This part carries the pusher block of a hand potato press along two rods and takes the lever's push. Datum: the face that the block sits on, midway between the rods.

Rods: 9.9 mm, 65 mm each side. On each runs a plastic bush, 12.95 mm outside, with a 14.6 mm collar behind and 13.8 mm snap barbs in front, 39.3 mm between their shoulders.

Lever: a 12 mm thick arm on an M6 screw, 31 mm behind the datum at rod height. The screw clamps a 12.4 mm spacer. When open, the lever also runs under this part: 6 mm behind the datum, its top is 52 mm below the rod axes.

Block: two M4 thumb screws 31.8 mm each side, 12.7 mm up. Two 4 mm dowels (m6), fixed in this part: seen from behind, one 12.7 mm left and 31.8 mm up, the other 12.7 mm right and 31.8 mm down.

Fixed stops, reaching to 6 mm below the rod axes, meet it 6 and 51 mm behind the datum. The 90° trough's flanks are 40.5 mm from the axis.

Thrust reaches 880 N and lift 240 N, in juice and salt. 3,000 a year.

Plate, bearings and fork in one piece save three welds that would pull the bores out of line. So it is investment cast in 304 stainless, and the bores and fork are finished in one set-up.

The plate is 6 mm thick and 79 mm square, standing on its corner, 1 mm clear of each flank. Two 20 mm sleeves, 45 mm long, fill the distance between the stop faces. Each widens towards the plate, from 21 to 33 mm, to carry the thrust across.

The sleeves are bored 13 mm, with 15.5 mm recesses 3 mm deep at both ends. These take the bush's collar and barbs, so that metal and not plastic meets the stops.

The fork's ears are 4 mm thick and milled 12.5 mm apart, to slip over the spacer before the screw draws them in. The pin's hole is drilled in from the side, through one sleeve. Dowel holes are reamed to 3.98 mm, so the press fit alone holds the dowels. Screw holes are 4.5 mm.

CAD program (FreeCAD, mm):

```python
"""Carriage."""

import FreeCAD as App
import Part
from FreeCAD import Vector
from math import sqrt

ROD_Y = 65
PLAY = 0.1
CAST_R = 1
SCREW_CLEAR = 4.5
INSERTS, PEGS = [(31.5, 13.5), (-13.5, -31.5)], [(13.5, -31.5), (-13.5, 31.5)]  # from the plate's middle, parallel to its sides
PLATE = 79
PLATE_T = 6
PLATE_R, PLATE_SIDE_R = 13, 5  # the lower corner clears the open lever, and the side corners reach well onto the sleeves
PLATE_SCREWS, PLATE_PEGS = ([((a + b) / sqrt(2), (a - b) / sqrt(2)) for a, b in places] for places in (INSERTS, PEGS))
PEG_SEAT = 3.98  # reamed under size: the press fit alone keeps the ISO 2338 m6 dowels in the plate
SLEEVE_D, SLEEVE_L, SLEEVE_W = 20, 45, (33, 21)  # SLEEVE_W: at the plate and at the end
BUSH_D = 13
MOUTH_D = 15.5
MOUTH_L = 3
CLEVIS_H, CLEVIS_T, PIN_OUT = 19, 4, 25
CLEVIS_STOCK, CLEVIS_FLOOR = 0.5, 5  # the ears' inner faces are milled to slip over the spacer, and its screw draws them onto it
TUBE_H = 12
PIVOT = 6.2
SIDE_PLAY = 0.2
GAP = TUBE_H + 2 * SIDE_PLAY


def sleeve_section(x, z, width):
    """Outline of a sleeve, round at both ends, with its middle at x."""
    r = SLEEVE_D / 2
    left, right = x - width / 2 + r, x + width / 2 - r
    p1, p2 = Vector(left, r, z), Vector(right, r, z)
    p3, p4 = Vector(right, -r, z), Vector(left, -r, z)
    return Part.Wire([
        Part.LineSegment(p1, p2).toShape(),
        Part.Arc(p2, Vector(right + r, 0, z), p3).toShape(),
        Part.LineSegment(p3, p4).toShape(),
        Part.Arc(p4, Vector(left - r, 0, z), p1).toShape(),
    ])


def carriage_casting():
    """Plate, two tapered sleeves and a clevis. z runs back along the rods from the back of the plate, and x from rod to rod."""
    carriage = Part.makeBox(PLATE, PLATE, PLATE_T, Vector(-PLATE / 2, -PLATE / 2, -PLATE_T))
    carriage = carriage.rotated(Vector(0, 0, 0), Vector(0, 0, 1), 45)
    carriage = carriage.makeFillet(PLATE_R, [e for e in carriage.Edges if abs(e.CenterOfMass.y) > PLATE / 2])
    carriage = carriage.makeFillet(PLATE_SIDE_R, [e for e in carriage.Edges if abs(e.CenterOfMass.x) > PLATE / 2])

    for x in (GAP / 2 - CLEVIS_STOCK, -GAP / 2 - CLEVIS_T):
        foot_1, foot_2 = Vector(x, -CLEVIS_H / 2, 0), Vector(x, CLEVIS_H / 2, 0)
        top_1, top_2 = Vector(x, -CLEVIS_H / 2, PIN_OUT), Vector(x, CLEVIS_H / 2, PIN_OUT)
        outline = Part.Wire([
            Part.LineSegment(foot_1, top_1).toShape(),
            Part.Arc(top_1, Vector(x, 0, PIN_OUT + CLEVIS_H / 2), top_2).toShape(),
            Part.LineSegment(top_2, foot_2).toShape(),
            Part.LineSegment(foot_2, foot_1).toShape(),
        ])
        ear = Part.Face(outline).extrude(Vector(CLEVIS_T + CLEVIS_STOCK, 0, 0))
        carriage = carriage.fuse(ear).removeSplitter()
    # the feet of the ears
    feet = []
    for edge in carriage.Edges:
        c = edge.CenterOfMass
        if abs(c.x) < GAP and abs(c.y) < CLEVIS_H and abs(c.z) < 1:
            feet.append(edge)
    carriage = carriage.makeFillet(CAST_R, feet)

    outer = ROD_Y + SLEEVE_D / 2
    for side in (-1, 1):
        sections = [
            sleeve_section(side * (outer - width / 2), z, width)
            for z, width in zip((0, SLEEVE_L), SLEEVE_W)
        ]
        sleeve = Part.makeLoft(sections, True, True)
        carriage = carriage.fuse(sleeve).removeSplitter()
    carriage = carriage.makeFillet(CAST_R, [e for e in carriage.Edges if e.CenterOfMass.z > SLEEVE_L - CAST_R])

    for z in (0, SLEEVE_L - MOUTH_L):
        for x in (-ROD_Y, ROD_Y):
            carriage = carriage.cut(Part.makeCylinder(MOUTH_D / 2, MOUTH_L, Vector(x, 0, z)))
    return carriage


slot = Part.makeBox(
    GAP + PLAY, 2 * CLEVIS_H, SLEEVE_L,
    Vector(-(GAP + PLAY) / 2, -CLEVIS_H, CLEVIS_FLOOR),
)
# the pin's hole is drilled through the far sleeve
pin_hole = Part.makeCylinder(
    PIVOT / 2, 2 * ROD_Y,
    Vector(-GAP / 2 - CLEVIS_T, 0, PIN_OUT), Vector(1, 0, 0),
)

result = carriage_casting().cut(slot)
for places, diameter in (
    ([(-ROD_Y, 0), (ROD_Y, 0)], BUSH_D),
    (PLATE_SCREWS, SCREW_CLEAR),
    (PLATE_PEGS, PEG_SEAT),
):
    for x, y in places:
        result = result.cut(Part.makeCylinder(diameter / 2, PLATE_T + SLEEVE_L, Vector(x, y, -PLATE_T)))
result = result.cut(pin_hole).removeSplitter()
Part.show(result)
```
